- Passes the clamping force from a sloping ramp to the moving jaw of a vise, and lets the jaw turn slightly on its work.
- Datum: centre of the jaw's spherical seat, 11 mm radius, in ductile iron.
- The ramp is a flat plane through that centre, 56 mm wide, in ductile iron. It ends 8 mm from the centre, measured down the slope. The jaw's wall stands 3 mm ahead of the ramp, so the seat begins there. It is also open below, and backs about 300 mm² of the ball, seen square to the ramp.
- Load: 33 kN along the screw, which is 38 kN square to the ramp.
- Motion: up to 0.5 degrees of swivel, and under 1 mm of sliding on the ramp at each clamping.
- Greased at assembly; some coolant gets in.
- 3,000 a year.

One face must slide flat while the other swivels, so the piece is a ball cut through its centre. A shallower cap would also fill the seat, but its flat would float ahead of the ramp plane.

- The full 22 mm flat has 380 mm², but its lowest 3 mm hangs past the foot of the ramp. About 350 mm² bears, so the ramp sees 38 kN / 350 mm² = 109 N/mm².
- The seat backs less of the dome, so it sees 38 kN / 300 mm² = 127 N/mm². Ductile iron carries both.
- I turn it from 100Cr6 bar, harden it and grind the flat. The small piece then stays smooth, and wear falls on faces that hold grease.
- It has no hole or pin. The seat holds it, and grease is enough to keep it there during assembly.

CAD program (CadQuery, mm):

```python
"""Segment. The flat lies on z = 0, the dome toward +z."""

import cadquery as cq

BALL_D = 22

result = (
    cq.Workplane("XZ")
    .moveTo(0, 0)
    .lineTo(BALL_D / 2, 0)
    .radiusArc((0, BALL_D / 2), -BALL_D / 2)
    .close()
    .revolve(360, (0, 0, 0), (0, 1, 0))
)
```
